This part carries a robot servo motor on its flange and holds the front bearing. Distances run rearward from the flange face; x is right and y up, seen from the rear.

- Mounting: IEC FF130, spigot 110 j6 x 3.5, four M8 screws with 16 mm washers on a 130 circle.
- Shaft seal 30 x 45 x 5. Nothing may stand ahead of 1 mm within 90 mm across, where a coupling turns.
- Bearing 55 x 13, from 10.5 to 23.5; a wave spring 54 x 46 fills the 3 mm ahead of it.
- Stator stack begins at 28: a cross 126 wide with 80 mm arms.
- Winding head: 75.4 to 101.5 across, from 10 to 25.
- Four M5 tie bolts on a 126 circle (30°, then every 90°) end at 16 and pull 5.5 kN each.
- Two 5 mm dowels at (58, -20) and (-58, 20) reach 7 mm in.
- Bearing load 670 N; motor torque 18 Nm; gearbox oil in front.
- 20,000 a year.

The part is a bearing hub, a flange and a ring of threads joined by thin walls, so at 20,000 a year I die-cast it in A380 and cut only faces, fits and holes. The hub stands inside the winding head, with about 4 mm of wall round the bearing. A 1.5 mm web between seal and spring gives each its stop.

The flange is 7 mm thick. Behind it the body's channels widen to an 8.2 mm radius round each hole, which lets a 16 mm washer lie flat.

The tie bolts enter 12 mm of thread. Spread over that cylinder, 5.5 kN is 5,500/(π × 5 × 12) = 29 MPa, which the aluminium bears. Pockets cored from the front keep these bosses from becoming solid lumps. The dowel holes are reamed to 4.98 to grip the pins. Seal hub and ribs stay at least 1 mm behind the flange face, clear of the coupling.

The model, in FreeCAD:

```python
"""Front shield."""

import FreeCAD as App
import Part
from FreeCAD import Vector
from math import cos, radians, sin, sqrt, tan

WIDTH, ARM, ARM_R = 126, 80, 5
HALF = WIDTH / 2
STOCK = 0.5
BLEND = 1
CORE_R = 2.5
SKIN_DRAFT, CORE_DRAFT, SHORT_DRAFT = 1, 2, 3
LEAD_IN = 0.5
PITCH = {3: 0.5, 4: 0.7, 5: 0.8, 8: 1.25}
TAP_DRILL = {3: 2.5, 4: 3.3, 5: 4.2, 8: 6.8}
DRILL_POINT, TAP_RUN_OUT, MOUTH = 140, 2.5, 0.2
FRONT_L, FLANGE_T, FLANGE_CORNERS, FLANGE_R = 28, 7, 155, 8
FLANGE_CIRCLE, FLANGE_HOLE = 130, 9
FRONT_ARM, FRONT_RIM = 79, 3.5
BOLT_SEAT_R, BOLT_SEAT_WALL, BOLT_SEAT_BLEND = 8.2, 3, 4  # each channel widens round its hole for an ISO 7089 M8 washer
SPIGOT_D, SPIGOT_H, SPIGOT_BORE = 110, 3.5, 102  # 110 j6
FRONT_WALL_Z, FRONT_FLOOR_Z, FRONT_RIBS, RIB_T, RIB_H = 3.5, 7, 8, 3, 2
SEAL_HUB_D, FRONT_HUB_D, SHOULDER_BORE = 54, 63, 39
SEAL_D = 45
SEAL_W = 5
SEAL_Z = 1  # seal, hub and ribs lie this far or more behind the flange face, so that a pinion or coupling turns free
SPRING_Z = 7.5
SPRING_H = 3
FRONT_BEARING = (30, 55, 13)
FRONT_BEARING_Z = SPRING_Z + SPRING_H
FRONT_HUB_Z = FRONT_BEARING_Z + FRONT_BEARING[2]
TIE_M = 5
TIE_CIRCLE = 126
TIE_ANGLE = 30
TIE_TAP = 13.5
TIE_BOSS = 13
TIE_BOSS_R = 4.5
TIE_CORE, DOWEL_CORE = (8, 9.5), (5, 16)  # pockets under the bosses: across, deep
DOWEL_AT = (58, -20)
DOWEL_BOSS = 8.5
DOWEL_DEPTH = 8
DOWEL_SEAT = 4.98


def polar(radius, angle):
    return radius * cos(radians(angle)), radius * sin(radians(angle))


def slope(angle):
    return tan(radians(angle))


FLANGE_HOLES = [polar(FLANGE_CIRCLE / 2, 45 + 90 * k) for k in range(4)]
TIES = [polar(TIE_CIRCLE / 2, TIE_ANGLE + 90 * k) for k in range(4)]
DOWELS = [DOWEL_AT, (-DOWEL_AT[0], -DOWEL_AT[1])]


def quarter_turns(*quarters):
    """Four lists of corners (x, y, radius), each turned a quarter further about Z."""
    turns = ((1, 0), (0, 1), (-1, 0), (0, -1))
    return [(x * c - y * s, x * s + y * c, r) for (c, s), quarter in zip(turns, quarters) for x, y, r in quarter]


def leg(long_side, short_side):
    return sqrt(long_side ** 2 - short_side ** 2)


def outline(corners, inset, z):
    """A closed wire at height z, counterclockwise and tangent to the corner arcs.

    Each corner is (centre x, centre y, radius); a hollow corner has a negative radius.
    """
    normals = []
    for (x1, y1, r1), (x2, y2, r2) in zip(corners, corners[1:] + corners[:1]):
        step = Vector(x2 - x1, y2 - y1, 0)
        along = (r1 - r2) / step.Length
        across = sqrt(1 - along ** 2) if abs(along) < 1 - 1e-9 else 0  # 0 where two arcs touch
        step.normalize()
        normals.append(step * along + Vector(step.y, -step.x, 0) * across)
    arcs = []
    for i, (x, y, r) in enumerate(corners):
        centre, radius = Vector(x, y, z), r - inset
        middle = normals[i - 1] + normals[i]
        middle.normalize()
        arcs.append([centre + normal * radius for normal in (normals[i - 1], middle, normals[i])])
    edges = []
    for arc, following in zip(arcs, arcs[1:] + arcs[:1]):
        edges.append(Part.Arc(*arc).toShape())
        if (following[0] - arc[2]).Length > 1e-5:
            edges.append(Part.LineSegment(arc[2], following[0]).toShape())
    return Part.Wire(edges)


def drafted(corners, start, end, draft):
    """The outline, laid at z = start and drawn to z = end, narrowing by the draft."""
    inset = abs(end - start) * slope(draft)
    return Part.makeLoft([outline(corners, 0, start), outline(corners, inset, end)], True, True)


def cone(d, start, end, draft, x=0, y=0):
    """A boss or core pin: d across at z = start, narrowing by the draft toward z = end."""
    tip = d / 2 - abs(end - start) * slope(draft)
    low, high = (d / 2, tip) if end > start else (tip, d / 2)
    return Part.makeCone(low, high, abs(end - start), Vector(x, y, min(start, end)))


def blended(core, z, radius=BLEND):
    """A core with the edges of its end face at z rounded."""
    return core.makeFillet(radius, [e for e in core.Edges if all(abs(v.Z - z) < 0.01 for v in e.Vertexes)])


def revolved(*profile):
    """A round piece, through (radius, z), revolved about Z."""
    points = [Vector(r, 0, z) for r, z in profile]
    return Part.Face(Part.makePolygon(points + points[:1])).revolve(Vector(0, 0, 0), Vector(0, 0, 1), 360)


def drill_depth(size, depth):
    return depth + TAP_RUN_OUT * PITCH[size]


def drill_tip(d):
    return d / 2 / slope(DRILL_POINT / 2)


def tapped_hole(size, depth):
    """A blind tapped hole with its chamfer and the drill's point, going down from z = 0."""
    r, core, floor = size / 2, TAP_DRILL[size] / 2, drill_depth(size, depth)
    return revolved((0, 0), (0, -floor - drill_tip(2 * core)), (core, -floor), (core, -depth), (r, -depth), (r, -MOUTH), (r + MOUTH, 0))


def pilot_drill(d):
    return round(d - 0.2, 1)


def reamed_hole(d, depth):
    """A blind reamed hole with its lead-in; the pilot drill goes 1 deeper."""
    r, core = d / 2, pilot_drill(d) / 2
    return revolved((0, 0), (0, -depth - 1 - drill_tip(2 * core)), (core, -depth - 1), (core, -depth), (r, -depth), (r, -0.3), (r + 0.3, 0))


def flange_corners():
    x = HALF - FLANGE_R
    y = (FLANGE_CORNERS / 2 - FLANGE_R) * sqrt(2) - x
    quarter = [(x, y, FLANGE_R), (y, x, FLANGE_R)]
    return quarter_turns(quarter, quarter, quarter, quarter)


def front_corners():
    """The front shield's body: the channels widen round the flange's holes."""
    hole = FLANGE_HOLES[0][0]
    far, near = HALF - ARM_R, FRONT_ARM / 2 - ARM_R
    side = FRONT_ARM / 2 - BOLT_SEAT_BLEND
    mouth = hole + leg(BOLT_SEAT_R + BOLT_SEAT_BLEND, hole - side)
    quarter = [(far, near, ARM_R), (mouth, side, BOLT_SEAT_BLEND), (hole, hole, -BOLT_SEAT_R),
               (side, mouth, BOLT_SEAT_BLEND), (near, far, ARM_R)]
    return quarter_turns(quarter, quarter, quarter, quarter)


def room_corners():
    """The room in the casting, less its bosses, with rounded corners."""
    hole, seat = FLANGE_HOLES[0][0], BOLT_SEAT_R + BOLT_SEAT_WALL
    far, near = HALF - FRONT_RIM, FRONT_ARM / 2 - FRONT_RIM
    tip = max(ARM_R - FRONT_RIM, CORE_R + 1)
    boss_x, boss_y = HALF - TIE_BOSS, ARM / 2 - TIE_BOSS
    wall = far - CORE_R
    start = [(far - tip, tip - near, tip)]
    # dowel boss
    x, y = DOWEL_AT
    rise = leg(DOWEL_BOSS / 2 + CORE_R, x - wall)
    dowel = [(wall, y - rise, CORE_R), (x, y, -DOWEL_BOSS / 2), (wall, y + rise, CORE_R)]
    # tie bolt's boss and the wall round the flange's hole
    rest = [(wall, boss_y - CORE_R, CORE_R),
            (boss_x + TIE_BOSS_R, boss_y + TIE_BOSS_R, -TIE_BOSS_R),
            (boss_x - CORE_R, hole - leg(seat + CORE_R, boss_x - CORE_R - hole), CORE_R),
            (hole, hole, -seat),
            (near - CORE_R, hole + leg(seat + CORE_R, hole - near + CORE_R), CORE_R)]
    return quarter_turns(start + dowel + rest, start + rest, start + dowel + rest, start + rest)


def drafted_ribs():
    """The ribs of the recess, narrowing away from its wall."""
    middle, length = (SPIGOT_BORE + SEAL_HUB_D) / 4, (SPIGOT_BORE - SEAL_HUB_D) / 2 + 3
    sections = []
    for z, inset in ((FRONT_WALL_Z, 0), (FRONT_WALL_Z - RIB_H, RIB_H * slope(2 * SHORT_DRAFT))):
        x, y = length / 2 - inset, RIB_T / 2 - inset
        sections.append(Part.makePolygon([Vector(middle + i * x, j * y, z) for i, j in ((-1, -1), (1, -1), (1, 1), (-1, 1), (-1, -1))]))
    rib = Part.makeLoft(sections, True, True)
    return [rib.rotated(Vector(0, 0, 0), Vector(0, 0, 1), 360 / FRONT_RIBS * k) for k in range(FRONT_RIBS)]


def front_shield_casting():
    floor, rim = FRONT_FLOOR_Z, FRONT_L + STOCK
    casting = drafted(flange_corners(), -STOCK, FLANGE_T, SKIN_DRAFT)
    casting = casting.fuse(drafted(front_corners(), -STOCK, rim, SKIN_DRAFT)).removeSplitter()
    # room for the winding head, with bosses for tie bolts and dowels
    room = drafted(room_corners(), rim, floor, CORE_DRAFT)
    room = room.cut(cone(FRONT_HUB_D + 1.5, floor, FRONT_HUB_Z + STOCK, CORE_DRAFT))
    casting = casting.cut(blended(room, floor))
    # spigot, ribbed recess and seal hub
    casting = casting.fuse(cone(SPIGOT_D + 2 * STOCK + 0.2, -STOCK, -SPIGOT_H - STOCK, SHORT_DRAFT)).removeSplitter()
    recess = cone(SPIGOT_BORE, -SPIGOT_H - STOCK, FRONT_WALL_Z, SHORT_DRAFT + 1)
    recess = recess.cut(cone(SEAL_HUB_D, FRONT_WALL_Z, SEAL_Z - STOCK, SHORT_DRAFT + 1))
    for rib in drafted_ribs():
        recess = recess.cut(rib)
    casting = casting.cut(blended(recess.removeSplitter(), FRONT_WALL_Z))
    for (d, depth), places in ((TIE_CORE, TIES), (DOWEL_CORE, DOWELS)):
        for x, y in places:
            casting = casting.cut(blended(cone(d, -STOCK, depth, SHORT_DRAFT, x, y), depth))
    return casting


spigot, seal, seat, hole, c = SPIGOT_D / 2, SEAL_D / 2, FRONT_BEARING[1] / 2, SHOULDER_BORE / 2, LEAD_IN
shield = front_shield_casting()
# flange face and spigot
shield = shield.cut(revolved((0, -9), (WIDTH, -9), (WIDTH, 0), (spigot, 0), (spigot, c - SPIGOT_H), (spigot - c, -SPIGOT_H), (0, -SPIGOT_H)))
# seats of seal and bearing, and the face that meets the stack
shield = shield.cut(revolved((0, 0), (SEAL_HUB_D / 2 + 1, 0), (SEAL_HUB_D / 2 + 1, SEAL_Z), (seal + c, SEAL_Z), (seal, SEAL_Z + c),
                             (seal, SEAL_Z + SEAL_W), (hole, SEAL_Z + SEAL_W), (hole, SPRING_Z),
                             (seat, SPRING_Z), (seat, FRONT_HUB_Z - c), (seat + c, FRONT_HUB_Z), (FRONT_HUB_D / 2 + 2, FRONT_HUB_Z),
                             (FRONT_HUB_D / 2 + 2, FRONT_L), (WIDTH, FRONT_L), (WIDTH, FRONT_L + 2), (0, FRONT_L + 2)))
for x, y in FLANGE_HOLES:
    shield = shield.cut(Part.makeCylinder(FLANGE_HOLE / 2, FLANGE_T, Vector(x, y, 0)))
for x, y in TIES:
    shield = shield.cut(tapped_hole(TIE_M, TIE_TAP).translated(Vector(x, y, FRONT_L)))
for x, y in DOWELS:
    shield = shield.cut(reamed_hole(DOWEL_SEAT, DOWEL_DEPTH).translated(Vector(x, y, FRONT_L)))

result = shield.removeSplitter()
Part.show(result)
```
